Two equal pieces, butt-welded end to end, form the outer rim of a ride-on greenhouse trolley's chassis; 200 are needed a year. Measure from the joint plane and the trolley's centreline. Straight side beams lie against the rim's inner sides, 225 mm from the centreline, and run up to 645 mm from the joint. Wheel legs are welded beneath at 466 or 530 mm, and a boom's foot is bolted beyond the closed end, 768 mm from the joint. A 120 kg rider may step on the middle of that end. The place is wet, with crop chemicals, and plants brush past the corners.

The rim has to be smooth outside, straight along the beams and closed at its end, so I bend a U from one round tube. Mitred corners would add two welds and two sharp edges.

The tube is 27 × 3 mm S235. With 1,200 N in the middle of the 477 mm end, taken as simply supported, it sees 143 N m / 1,225 mm³ = 117 MPa, half of yield.

The corners have a 90 mm centreline radius. The bends then start 646.5 mm from the joint, just past the beams' ends, so the beams touch straight tube over their whole length. The outside of the end lies at 750 mm, short of the boom's bolts. Both legs of the U are equal, so one bending program serves both ends of the chassis. The piece is powder coated after the chassis is welded.

Each piece has a 4 mm vent in the underside of one leg, 100 mm from the joint. The last butt weld shuts the ring, and without a vent the warm air inside can blow through the molten metal and leave a pinhole that lets in water and crop chemicals. The vent stays open and faces down, so water that gets in can run out.

CAD program (build123d, mm):

```python
"""Rim half."""

from build123d import *

CHASSIS_L = 1500
INNER_HALF = 225  # to the inside of the rim
RIM_D, RIM_WALL, RIM_R = 27, 3, 90
VENT_D, VENT_Y = 4, 100  # lets the air out while the last butt weld shuts the ring
RIM_X = INNER_HALF + RIM_D / 2
RIM_Y = (CHASSIS_L - RIM_D) / 2
RIM_PATH = [(RIM_X, 0, 0), (RIM_X, RIM_Y, 0), (-RIM_X, RIM_Y, 0), (-RIM_X, 0, 0)]
points = RIM_PATH
radius = RIM_R
d = RIM_D
wall = RIM_WALL

with BuildPart() as tube:
    with BuildLine():
        FilletPolyline(*points, radius=radius)
    with BuildSketch(Plane(points[0], z_dir=Vector(points[1]) - Vector(points[0]))):
        Circle(d / 2)
        Circle(d / 2 - wall, mode=Mode.SUBTRACT)
    sweep()
    with Locations((RIM_X, VENT_Y, -RIM_D / 2)):  # through the underside only
        Cylinder(VENT_D / 2, RIM_D, mode=Mode.SUBTRACT)

result = tube.part
```
